A robot's elbow needs a body that joins the upper arm's reducer to the forearm's and, with a side cover and a rear cover, encloses both motors. Take the elbow axis as z; the forearm's axis runs along −x at y = 100. The elbow reducer seats at z = −66 (pilot Ø154, twelve M8 on Ø169), and its 130 mm motor, 142 mm long, at z = −31 (pilot Ø110, four M8 on Ø145). The forearm's bearing ring bolts on at x = −195 (pilot Ø110, eight M8 on Ø150) and brings 1,030 N m at peak; its belt motor's plate lies at x = −128, centred at y = 174, on four M4. The cable hose's gland bolts on at z = −90, centred at x = −43, y = 165 (hole Ø32, four M4 on Ø53), with the air line's M5 fitting beside it at x = −97. Padded stops stand at radius 130, z = −112, at 48° and 167° from +x towards +y at the ends of travel. The shoulder carries this weight. Both motors and the belt must be reachable. Dusty hall; 1,000 a year.

The shoulder lifts this part, so it is aluminium A356. The shape is a closed box with inner walls and ledges. Sand casting with cores makes that, and at 1,000 a year its patterns are cheaper than a die with slides.

Walls are 7 mm, and the metal is thick only where forces enter. A 19 mm wall stands between reducer and motor, with a seat on each side and the shaft's hole through it. With a 35 × 52 × 7 shaft seal in the Ø52 bore behind the motor's pilot, it also closes the reducer's grease room. The motor's M8 threads run through its full thickness into that room, so their screws are set in sealing thread locker.

The forearm's ring bolts to a Ø172 nose with threads 18 mm deep. Two ledges inside carry the belt motor's plate.

A large side opening at z = 91 lets in the elbow motor and the belt, and a smaller one at the rear gives access to the belt motor. The elbow motor ends at z = 111, so the side cover is domed over the 20 mm that stand out. This cover's M5 thread at x = −150, y = 62 has 4.5 mm of metal beside the cast opening, like the other three. At x = −147 it would have only 1.6 mm, and a shifted core could break into it. The designer of the cover and its gasket is asked to move their holes out by the same 3 mm, from x = −147 to −150. Stop lugs cover 50 to 68° and 128 to 164° at their roots; with their draft they touch about 3° beyond normal travel at both ends.

CAD program (CadQuery, mm):

```python
"""Elbow housing. The robot's joints are numbered from its base: J3 is the elbow's axis, z, and J4 the forearm's, along -x."""

import math
import cadquery as cq

XY, YZ, ZX = (cq.Plane.named(name) for name in ("XY", "YZ", "ZX"))


def polar(r, angle):
    return r * math.cos(math.radians(angle)), r * math.sin(math.radians(angle))


def circle_of(pcd, count, start=0):
    return [polar(pcd / 2, start + 360 * k / count) for k in range(count)]


def grid(xs, ys):
    return [(x, y) for x in xs for y in ys]


def oblong(x0, x1, y0, y1, r=0):
    return [(x0, y0, r), (x1, y0, r), (x1, y1, r), (x0, y1, r)]


def above(z, on=XY, at=(0, 0)):
    """The face at height z of a plane, looking the same way."""
    return cq.Plane(on.toWorldCoords((*at, z)), on.xDir, on.zDir)


def below(z, on=XY, at=(0, 0)):
    """The face at height z of a plane, looking the other way."""
    return cq.Plane(on.toWorldCoords((*at, z)), on.xDir, on.zDir * -1)


def outward(angle, r, z):
    """The face on a cylinder about Z that looks outward; its x runs along the axis."""
    return cq.Plane((*polar(r, angle), z), (0, 0, 1), (*polar(1, angle), 0))


J4_OFFSET = 100  # J3 to the line of J4
GAUGE = 5  # at the elbow's zero mark a pin of this size passes a hole in this part and one in the upper arm
STOCK, DRAFT, LEAD = 3, 1.2, 0.5  # machining stock, pattern draft, lead-in chamfer
MILLED = 0.04  # on a pilot bore that is too large for the boring head: the middle of H8
PITCH = {3: 0.5, 4: 0.7, 5: 0.8, 6: 1, 8: 1.25, 10: 1.5, 12: 1.75, 24: 1.5, 36: 1.5}  # coarse; plugs and glands are fine
CLEAR = {3: 3.4, 4: 4.5, 5: 5.5, 6: 6.6, 8: 9, 10: 11, 12: 13.5}
SERVO_1KW5_PILOT, SERVO_1KW5_PCD = 110, 145  # J3
RV3_PILOT, RV3_FLANGE, RV3_FLANGE_TO = 154, 183, 56.5
RV3_CASE_SPOTS = circle_of(169, 12, 15)
RV3_FACE = 122.5
BELT4_CENTRES = 74.1
MOTOR_PLATE_SLOTS = grid((-17, 17), (-38, 38))
AIR_THREAD = 5
AIR_THREAD_LONG = 11
GLAND_D = 64
GLAND_SPOTS = circle_of(53, 4, 45)
GLAND_HOLE = 32
TIE_STRIP = 6
ELBOW_FOOT_SPOTS = [(-102, 12), (-78, 12)]
INDEX_SPOTS = [(0, -8), (0, 8)]
INDEX_R, INDEX_APART, INDEX_BED = 84.3, 6, oblong(-7, 16, -24, 24, 10.5)
J3_ZERO_R, J3_ZERO_APART = 122, 9
ELBOW_HALF, ELBOW_R, ELBOW_FRONT, ELBOW_TOP, ELBOW_BACK, ELBOW_CHIN, ELBOW_ROOF_R, ELBOW_WALL = 86, 113, -179, 223, 10, 12, 38, 7
ELBOW_SIDE = [(0, 0, ELBOW_R), (ELBOW_BACK + 8, 121, -8), (ELBOW_BACK - 12, ELBOW_TOP + 20, 12), (ELBOW_FRONT + 12, ELBOW_TOP + 20, 12), (ELBOW_FRONT + 14, ELBOW_CHIN, 14)]
NOSE = cq.Plane((0, J4_OFFSET, 0), (0, 1, 0), (-1, 0, 0))  # x up, z along J4
NOSE_D, NOSE_FACE, NOSE_BORE = 172, 195, 110
SIDE_FACE = 91
SIDE_LOBE = 146
SIDE_COVER = [(0, 0, 106), (-12, 197, -90), (-111, 100, 21), (-138, 61, 21), (-187, -63, -90)]
SIDE_COVER_SPOTS = [polar(97, 45), (-150, 62), polar(97, 225), polar(97, 315)]  # each thread has 4.5 of metal beside the cast opening
ELBOW_SIDE_FLAT = (above(SIDE_FACE), oblong(-175, 122, -122, 136, 33), 5)
ELBOW_SIDE_TAPS = (above(SIDE_FACE), SIDE_COVER_SPOTS, 5, 9, "tapped")
J3_FACE, J3_MOTOR_FACE, J3_MOTOR_PAD, J3_FLANGE_SEAT = -88, -31, 164, RV3_FLANGE_TO - RV3_FACE
J3_PILOT_DEPTH = 38
ELBOW_J3_FLAT = (below(J3_FACE), 214, 5)
ELBOW_J3_SEAT = (below(J3_FACE), [(RV3_FLANGE + 2, J3_FLANGE_SEAT - J3_FACE, 1), (RV3_PILOT + MILLED, J3_PILOT_DEPTH, 1), (40, 59, 0)])
ELBOW_J3_TAPS = (below(J3_FLANGE_SEAT), RV3_CASE_SPOTS, 8, 19, "tapped")
ELBOW_MOTOR_FLAT = (above(J3_MOTOR_FACE), J3_MOTOR_PAD + 3, 5)
ELBOW_MOTOR_SEAT = (above(J3_MOTOR_FACE), [(SERVO_1KW5_PILOT + MILLED, 5.5, LEAD), (52, 14, 1)])
ELBOW_MOTOR_TAPS = (above(J3_MOTOR_FACE), circle_of(SERVO_1KW5_PCD, 4, SIDE_LOBE + 45), 8, J3_MOTOR_FACE - J3_FACE - J3_PILOT_DEPTH, "tapped through")  # the screws engage 2 d, and their thread locker seals the grease room
ELBOW_NOSE_FLAT = (above(NOSE_FACE, NOSE), NOSE_D + 8, 6)
ELBOW_NOSE_SEAT = (above(NOSE_FACE, NOSE), [(NOSE_BORE, 6, LEAD)])
J4_RING_SPOTS = circle_of(150, 8, 22.5)
ELBOW_NOSE_TAPS = (above(NOSE_FACE, NOSE), J4_RING_SPOTS, 8, 18, "tapped")
J4_LEDGE = 128  # the J4 motor's plate lies here
J4_MOTOR_FACE = below(J4_LEDGE, NOSE, (BELT4_CENTRES, 0))
ELBOW_LEDGE_FLAT = (J4_MOTOR_FACE, oblong(-26, 25, -49, 49, 6.5), 5)
ELBOW_LEDGE_TAPS = (J4_MOTOR_FACE, MOTOR_PLATE_SLOTS, 4, 10, "tapped")
REAR_FACE = cq.Plane((14, 171, 0), (0, 0, -1), (1, 0, 0))
REAR_COVER = [(-81, -49, 12), (81, -49, 12), (81, 49, 35), (-81, 49, 35)]
REAR_OPENING = [(-63, -38, 10), (63, -38, 10), (63, 40, 20), (-63, 40, 20)]
REAR_COVER_SPOTS = grid((-72, 72), (-38, 16))
ELBOW_REAR_FLAT = (REAR_FACE, oblong(-90, 90, -50, 58, 11), 6)
ELBOW_REAR_TAPS = (REAR_FACE, REAR_COVER_SPOTS, 4, 9, "tapped")
ELBOW_GLAND = below(-90, at=(-43, 165))
ELBOW_GLAND_FLAT = (ELBOW_GLAND, oblong(-72, 38, -38, 38, 25), 5)
ELBOW_GLAND_SEAT = (ELBOW_GLAND, [(GLAND_HOLE, 12, 1)])
ELBOW_GLAND_TAPS = (ELBOW_GLAND, GLAND_SPOTS, 4, 7.5, "tapped")
ELBOW_AIR_TAP = (ELBOW_GLAND, [(-54, 0)], AIR_THREAD, AIR_THREAD_LONG, "tapped through")
USER_PADS_X = (-120, -69)
USER_FACE = above(ELBOW_TOP + 3, ZX)
ELBOW_USER_FLAT = (USER_FACE, oblong(-65, 65, -140, -49, 11), 5)
ELBOW_USER_TAPS = (USER_FACE, grid((-40, 40), USER_PADS_X), 5, 6, "tapped")
ELBOW_HOLDER_SCREWS = (below(-ELBOW_HALF), [(x, -J4_OFFSET - TIE_STRIP - high) for x, high in ELBOW_FOOT_SPOTS], CLEAR[5], ELBOW_WALL)
INDEX_FACE = cq.Plane(NOSE.location * outward(90, INDEX_R, NOSE_FACE - INDEX_APART).location)
ELBOW_INDEX_FLAT = (INDEX_FACE, INDEX_BED, 3)
ELBOW_INDEX_TAPS = (INDEX_FACE, INDEX_SPOTS, 4, 8, "tapped")
NOSE_BLEND = 8  # over the nose; it runs out toward the sides
J3_PORT_FACE = outward(0, ELBOW_R, -53)
ELBOW_J3_PORT = (J3_PORT_FACE, [(0, 0)], 8, 15, "tapped", (15, 4))  # the grease leaves here
ELBOW_J3_DUCT = (J3_PORT_FACE, [(0, 0)], 5, 38)
ELBOW_ZERO_LUG, ELBOW_ZERO_THICK = [(-17, -131, 4), (17, -131, 4), (22, -100), (-22, -100)], 12
ELBOW_ZERO_HOLES = (below(-ELBOW_HALF), grid((-J3_ZERO_APART, J3_ZERO_APART), [J3_ZERO_R]), GAUGE, ELBOW_ZERO_THICK, "reamed")


def closed(sheet, arcs):
    """Draws arcs (start, middle, end) and corner points on a workplane, joined by straight lines."""
    here = arcs[0][0]
    sheet = sheet.moveTo(here.x, here.y)
    for arc in arcs:
        if (arc[0] - here).Length > 1e-6:
            sheet = sheet.lineTo(arc[0].x, arc[0].y)
        if len(arc) == 3:
            sheet = sheet.threePointArc(arc[1], arc[2])
        here = arc[-1]
    return sheet.close()


def rounded(corners, grow=0):
    """A polygon of corners (x, y) or (x, y, radius). An anticlockwise one can be grown all round."""
    points, arcs = [cq.Vector(*c[:2]) for c in corners], []
    for k, corner in enumerate(corners):
        a, b = (points[k] - points[k - 1]).normalized(), (points[(k + 1) % len(points)] - points[k]).normalized()
        turn = math.atan2(a.cross(b).z, a.dot(b))
        p = points[k] + cq.Vector(a.y + b.y, -a.x - b.x) * (grow / (1 + a.dot(b)))
        r = corner[2] + grow * math.copysign(1, turn) if corner[2:] and corner[2] else 0
        leg = r * math.tan(abs(turn) / 2)
        arcs.append([p - a * leg, p + (b - a).normalized() * (math.hypot(r, leg) - r), p + b * leg] if r > 0 else [p])
    return arcs


def looped(circles, grow=0):
    """The outline drawn anticlockwise round circles (x, y, radius); a negative radius is a hollow."""
    circles = [(cq.Vector(x, y), r + grow) for x, y, r in circles]
    leaves = [math.degrees(math.atan2((q - p).y, (q - p).x) - math.acos((r - s) / (q - p).Length)) for (p, r), (q, s) in zip(circles, circles[1:] + circles[:1])]
    arcs = []
    for k, (centre, r) in enumerate(circles):
        sweep_angle = (leaves[k] - leaves[k - 1]) % math.copysign(360, r)
        arcs.append([centre + cq.Vector(*polar(r, leaves[k - 1] + share * sweep_angle)) for share in (0, 0.5, 1)])
    return arcs


def sector(r0, r1, a0, a1):
    """A lug between two radii and two angles, with round corners."""
    crest = (*polar(r1 / math.cos(math.radians((a1 - a0) / 2.5)), (a0 + a1) / 2), 0.75 * r1)
    return rounded([(*polar(r0, a0), 7), (*polar(r1, a0), 7), crest, (*polar(r1, a1), 7), (*polar(r0, a1), 7)])


def pad(outline, start, end, on=XY, draft=0, edge=0):
    """Extrudes an outline between two heights of a plane; it narrows by the draft, and its far edge (along Z) is rounded."""
    solid = closed(cq.Workplane(above(start, on)), outline).extrude(end - start, taper=draft)
    if edge:
        solid = solid.faces(">Z" if end > start else "<Z").edges().fillet(edge)
    return solid


def disc(d, start, end, on=XY, draft=0):
    return cq.Workplane(above(start, on)).circle(d / 2).extrude(end - start, taper=draft)


def spin(profile, on=XY):
    """Revolves a profile of (radius, height) or (radius, height, fillet) about a plane's normal."""
    sheet = cq.Workplane(cq.Plane(on.origin, on.xDir, on.yDir * -1))
    return closed(sheet, rounded(profile)).revolve(360, (0, 0, 0), (0, 1, 0))


def flat(on, outline, height):
    """A milled face: what stands on it within the outline (corners, or a diameter) is cut away."""
    if isinstance(outline, list):
        return pad(rounded(outline), 0, height, on)
    return disc(outline, 0, height, on)


def seat(on, steps):
    """A stepped bore, H7 where it is bored to size: (diameter, depth, lead-in chamfer)."""
    profile, top = [(0, 0)], 0
    for d, depth, lead in steps:
        profile += [(d / 2 + lead, -top)] * bool(lead) + [(d / 2, -top - lead), (d / 2, -depth)]
        top = depth
    return spin(profile + [(0, -top)], on)


def drill_depth(d, depth, kind):
    """How deep the drill's full diameter goes: past a blind thread or reamed length."""
    return depth + {"tapped": 2 * PITCH.get(d, 0), "reamed": 1}.get(kind, 0)


def drill_size(d, kind):
    return d - (PITCH[d] if "tapped" in kind else 0.2 * (kind == "reamed"))


def holes(on, spots, d, depth, kind="drilled", head=None):
    """Holes drilled, reamed, tapped or tapped through; head: (diameter, depth) of a counterbore."""
    tool = cq.Workplane(on).pushPoints(spots).circle(d / 2).extrude(-depth)
    deep = drill_depth(d, depth, kind)
    if deep > depth:
        tool = tool.union(cq.Workplane(on).pushPoints(spots).circle(drill_size(d, kind) / 2).extrude(-deep))
    if head:
        tool = tool.union(cq.Workplane(above(1, on)).pushPoints(spots).circle(head[0] / 2).extrude(-1 - head[1]))
    return tool


def elbow_half(way, wall=0):
    """The elbow's body on one side of the parting, or with a wall the room in it."""
    half, top = ELBOW_HALF - wall, ELBOW_TOP - wall
    section = rounded([(-130, -way), (top, -way), (top - 2, way * half, ELBOW_ROOF_R - wall), (-130, way * half)])
    body = pad(looped(ELBOW_SIDE, -wall), 0, way * (half + 5), draft=DRAFT).intersect(pad(section, -200, 130, YZ))
    outer = [f for f in body.faces().vals() if abs(f.Center().z) > half - 0.1 or f.Center().y > top - 20]
    rims = [e for f in outer for e in f.Edges() if abs(e.Center().z) > 1]
    rims = [e for e in rims if sum(e.isSame(other) for other in rims) == 1]
    return body.newObject(rims).fillet(3 if wall else 5)


def elbow_housing_skin():
    elbow = (
        elbow_half(1)
        .union(elbow_half(-1))
        .union(spin([(0, 160), (NOSE_D / 2 - 0.5, 160), (NOSE_D / 2 - 0.5, NOSE_FACE + 2), (0, NOSE_FACE + 5)], NOSE))
        .union(spin([(0, 160), (NOSE_D / 2 - 1, 160), (NOSE_D / 2 - 1, -ELBOW_FRONT - 2), (NOSE_D / 2 - NOSE_BLEND, -ELBOW_FRONT, NOSE_BLEND), (NOSE_D / 2 - NOSE_BLEND - 2, NOSE_FACE - 4), (0, NOSE_FACE - 4)], above(0, NOSE, (NOSE_BLEND, 0))))
        .union(pad(looped(SIDE_COVER, 1.5), 75, SIDE_FACE + STOCK, draft=1))
        .union(disc(210, -80, J3_FACE - STOCK, draft=3))
        .union(pad(rounded(REAR_COVER, -0.5), -10, STOCK, REAR_FACE))
        .union(pad(looped([(0, 0, GLAND_D / 2 + 1), (-54, 0, 12)]), -10, 2, ELBOW_GLAND, draft=3))
        .union(pad(sector(114, 141, 128, 164), -80, -122, draft=2, edge=3))  # J3 stop lugs
        .union(pad(sector(109.5, 141, 50, 68), 2, -122, draft=1.5, edge=3))
        .union(pad(rounded(ELBOW_ZERO_LUG), ELBOW_ZERO_THICK - ELBOW_HALF, -ELBOW_HALF, draft=2))
    )
    for x in USER_PADS_X:
        for way in (-1, 1):
            elbow = elbow.union(pad(rounded(oblong(x - 9, x + 9, ELBOW_TOP - 6, ELBOW_TOP + 6)), 0, way * 48, draft=DRAFT, edge=2))
    return elbow


def elbow_housing_rooms():
    room = (
        elbow_half(1, ELBOW_WALL)
        .union(elbow_half(-1, ELBOW_WALL))
        .cut(spin([(0, -90), (ELBOW_R - 3, -90), (ELBOW_R - 3, J3_MOTOR_FACE - 4, 6), (J3_MOTOR_PAD / 2, J3_MOTOR_FACE - 4), (J3_MOTOR_PAD / 2 - 1, J3_MOTOR_FACE + 2), (0, J3_MOTOR_FACE + 2)]))
        .cut(disc(NOSE_D - 4, 166, 180, NOSE))
    )
    for side in (-1, 1):  # ledges for the J4 motor's plate
        room = room.cut(pad(rounded(oblong(-25, 50, side * 58 - 27, side * 58 + 27, 4)), -3, -15, J4_MOTOR_FACE))
        room = room.cut(pad(rounded(oblong(-24, 24, side * 39.5 - 8, side * 39.5 + 8, 6.5)), 2, -4, J4_MOTOR_FACE))
    return (
        room.union(disc(NOSE_BORE - 2 * STOCK, 160, NOSE_FACE + 6, NOSE))
        .union(pad(looped(SIDE_COVER, -16), 70, SIDE_FACE + STOCK))
        .union(pad(rounded(REAR_OPENING), -20, STOCK, REAR_FACE))
    )


result = (
    elbow_housing_skin()
    .cut(elbow_housing_rooms())
    .cut(flat(*ELBOW_J3_FLAT))
    .cut(seat(*ELBOW_J3_SEAT))
    .cut(holes(*ELBOW_J3_TAPS))
    .cut(flat(*ELBOW_GLAND_FLAT))
    .cut(seat(*ELBOW_GLAND_SEAT))
    .cut(holes(*ELBOW_GLAND_TAPS))
    .cut(holes(*ELBOW_AIR_TAP))
    .cut(holes(*ELBOW_ZERO_HOLES))
    .cut(holes(*ELBOW_HOLDER_SCREWS))
    .cut(flat(*ELBOW_INDEX_FLAT))
    .cut(holes(*ELBOW_INDEX_TAPS))
    .cut(holes(*ELBOW_J3_PORT))
    .cut(holes(*ELBOW_J3_DUCT))
    .cut(flat(*ELBOW_SIDE_FLAT))
    .cut(holes(*ELBOW_SIDE_TAPS))
    .cut(flat(*ELBOW_MOTOR_FLAT))
    .cut(seat(*ELBOW_MOTOR_SEAT))
    .cut(holes(*ELBOW_MOTOR_TAPS))
    .cut(flat(*ELBOW_NOSE_FLAT))
    .cut(seat(*ELBOW_NOSE_SEAT))
    .cut(holes(*ELBOW_NOSE_TAPS))
    .cut(flat(*ELBOW_REAR_FLAT))
    .cut(holes(*ELBOW_REAR_TAPS))
    .cut(flat(*ELBOW_LEDGE_FLAT))
    .cut(holes(*ELBOW_LEDGE_TAPS))
    .cut(flat(*ELBOW_USER_FLAT))
    .cut(holes(*ELBOW_USER_TAPS))
)
```
